The light arms of a weeding robot hang on pairs of carbon rods, and every rod end needs a joint that turns on a steel ball. The ball is 10 mm in diameter. Its stud has a 4 mm neck, which runs into the ball with a 1 mm fillet, widens from 8 mm off the ball's centre to 7 mm diameter at 11 mm, and ends in an 11 mm hexagon at 13 mm. The rod, 8 mm outside, starts 18 mm from the ball's centre, square to the stud. It must tilt 40° either way from square. A spring pulls the two rods of a pair together with about 8 N; it hooks on 36 mm along the rod, 7 mm from the axis on the stud's side. Rods carry up to 50 N, and in a collision they should come off unharmed. Dust and spray are normal. 600 a year.

The joint has to snap on, tilt far and let go, which asks for a slightly springy plastic. I sinter it in PA12: 600 a year hardly repay a mould with undercuts, and nylon runs on steel without grease.

The cup is a 16 mm sphere with a 10.2 mm bore, cut off 1.6 mm past the ball's centre. Its mouth is then 9.7 mm wide, so the 10 mm ball snaps in by 0.3 mm and comes out again in a collision. The spring, not the lip, keeps it seated.

The rim lies 71.7° from the stud's axis and the stud's neck meets the ball at 30°, which leaves 41.7° of tilt. Toward the rod the socket narrows to about 6 mm; if it kept its collar's 11 mm, it would strike the tilted stud. Fifty newtons along the rod give 1.6 MPa in that waist.

The collar takes 24 mm of rod in an 8.2 mm bore, for a bond, and carries an eye with a 2.4 mm hole for the spring.

The part in build123d (millimetres):

```python
"""Ball socket. It goes over the ball from -y, and the spring in its eye keeps it there without play; the rod is bonded in along +z."""

import math
from build123d import *

X = Vector(1, 0, 0)
Y = Vector(0, 1, 0)
BALL_D = 10
ROD_D = 8
ROD_START = 18
SOCKET_L = 42
SOCKET_LIP = 1.6
SPRING_AT = 36
SPRING_EYE = 10


def facing(at, way, x=None):
    """The place at a point whose z axis is the given way."""
    return Plane(origin=at, z_dir=way, x_dir=x).location


def disc(d, z0, z1, mode=Mode.ADD):
    """A cylinder on the z axis."""
    add(Solid.make_cylinder(d / 2, z1 - z0, Plane.XY.offset(z0)), mode=mode)


def turned(points, mode=Mode.ADD):
    """Revolves a half section of (radius, z) about the z axis."""
    with BuildSketch(Plane.XZ) as half:
        outline(points)
    revolve(half.sketch, Axis.Z, mode=mode)


def outline(points, mode=Mode.ADD):
    """A polygon in the open sketch; a third number rounds that corner."""
    area = sum(a[0] * b[1] - b[0] * a[1] for a, b in zip(points, [*points[1:], points[0]]))
    face = Face(Wire.make_polygon([(p[0], p[1], 0) for p in (points if area > 0 else points[::-1])]))
    for x, y, *radius in points:
        if radius and radius[0]:
            face = face.fillet_2d(radius[0], [min(face.vertices(), key=lambda v: math.hypot(v.X - x, v.Y - y))])
    add(face, mode=mode)


with BuildPart() as socket:
    Sphere(8)
    split(bisect_by=Plane((0, SOCKET_LIP, 0), z_dir=Y), keep=Keep.BOTTOM)
    turned([(0, 5.5), (3, 5.5), (3.3, 11), (5.5, ROD_START - 1), (5.5, SOCKET_L), (ROD_D / 2 + 0.1, SOCKET_L), (ROD_D / 2 + 0.1, ROD_START), (0, ROD_START)])
    Sphere(BALL_D / 2 + 0.1, mode=Mode.SUBTRACT)
    with Locations(facing((0, SPRING_EYE - 3, SPRING_AT), X)):
        disc(6, -1.5, 1.5)
        disc(2.4, -1.5, 1.5, Mode.SUBTRACT)

result = socket.part
```
